An eyebolt that tightens a valve's packing swings on this pin. The pin passes through two lugs, each 10 mm thick and 13 mm apart, with 8 mm holes; the bolt's eye between them is 10 mm wide, also with an 8 mm hole. The bolt pulls square to the pin with 4.25 kN, and 5 kN at the most. The pin must stay in place when the bolt is swung, yet come out with hand tools, and it lives outdoors next to hot pipes. Each valve takes two, so 3,000 are made a year.

Bending decides the material. With the lugs' middles 23 mm apart and the pull spread over the 10 mm eye, 5 kN bends the pin with 22.5 N m. On a diameter of 7.85 mm that is 474 MPa, more than twice what annealed 304 bears. I therefore turn it from cold-drawn 304 with a yield of 500 MPa, and the 5 kN limit has to be kept.

The 7.85 mm shank slides into the 8 mm holes. A head 11 mm across and 2.5 mm thick stops it at one lug. At the other end a 2 mm cross hole for a split pin sits 34.5 mm from the head. The lugs span 33 mm, so the hole's edge clears them by 0.5 mm. The shank is 38 mm long, which leaves metal beyond the hole.

The part in CadQuery (millimetres):

```python
"""Hinge pin."""

import cadquery as cq

BREAK = 0.5
PIN_HOLE, PIN_PLAY, PIN_L, PIN_HEAD_D, PIN_HEAD_H, SPLIT_D, SPLIT_AT = 8, 0.15, 38, 11, 2.5, 2, 34.5


def pin_outline():
    """From the tip to the top of the head, as (radius, z)."""
    shank, head = (PIN_HOLE - PIN_PLAY) / 2, PIN_HEAD_D / 2
    return [(shank - BREAK, PIN_L), (shank, PIN_L - BREAK), (shank, 0), (head, 0), (head, BREAK - PIN_HEAD_H), (head - BREAK, -PIN_HEAD_H)]


pin = (
    cq.Workplane("XZ")
    .polyline([(0, PIN_L), *pin_outline(), (0, -PIN_HEAD_H)])
    .close()
    .revolve(360, (0, 0), (0, 1))
)
split_hole = (
    cq.Workplane("XZ")
    .center(0, SPLIT_AT)
    .circle(SPLIT_D / 2)
    .extrude((PIN_HOLE + 1) / 2, both=True)
)

result = pin.cut(split_hole)
```
